The hydraulic cylinder of a 4 t scissor lift pushes back against a cross piece low in the floor frame. This piece joins two upright plates whose inner faces are 890 mm apart, each 260 mm long and 99 mm high, centred 60 mm above the floor. Two 25 mm lugs, 61 mm apart about the middle, meet its front face and hold the cylinder's eye 110 mm ahead of it. At full pressure the thrust is 277 kN, 27° above level at the lowest position; the lugs' heels pass the vertical part straight to the floor. Six are wanted a year.

What remains for the cross piece is a level push of 277 × cos 27° = 246 kN near mid-span. It bends the piece in plan, so strength grows with the square of the depth along the thrust, and only in proportion to the height.

A solid S355 flat of 160 × 60 mm, laid with its wide side level, sees 123,000 × 402 = 49.4 kN m and 193 MPa. A hollow section of the same outline with 10 mm walls would come to about 349 MPa, almost the steel's yield. The solid bar also gives the two lugs a solid face to be welded to.

Sawing to 890 mm is the only operation. Plates and lugs are welded on, so the bar has no holes, and at 60 mm high it stays within the end plates.

CAD program (build123d, mm):

```python
"""Lift ram tie, drawn standing on one end: z runs across the frame, x along the level push, and y points up in the lift."""

from collections import namedtuple
from build123d import *

HEAVY_CHANNEL = (60, 120, 10)
Ram = namedtuple("Ram", "tube rod pin eye closed")  # oil cylinder with an eye at each end
Scissor = namedtuple("Scissor", "x y half channel length depth end pin middle block bolt rows rise ram rear front reach beam tie end_tie tie_plate ends gaps collar")
ARM_PLATE = 25
PILE = Scissor(7800, 0, 480, HEAVY_CHANNEL, 2400, 180, 52, 50, 50, 160, 16, 56, 350, Ram(160, 70, 50, 60, 590), (1350, 25), (1900, 20), 110,
               (140, 140, 10), (160, 60), (200, 80, 10), 260, (-220, 2570), (0.5, 2), 80)
ON = (Align.CENTER, Align.CENTER, Align.MIN)


def flat_bar(w, h, length):
    with BuildPart() as piece:
        Box(w, h, length, align=ON)
    return piece.part


def block_face(lift):
    return lift.half - lift.channel[2] - ARM_PLATE


result = flat_bar(*PILE.tie, 2 * block_face(PILE))
```
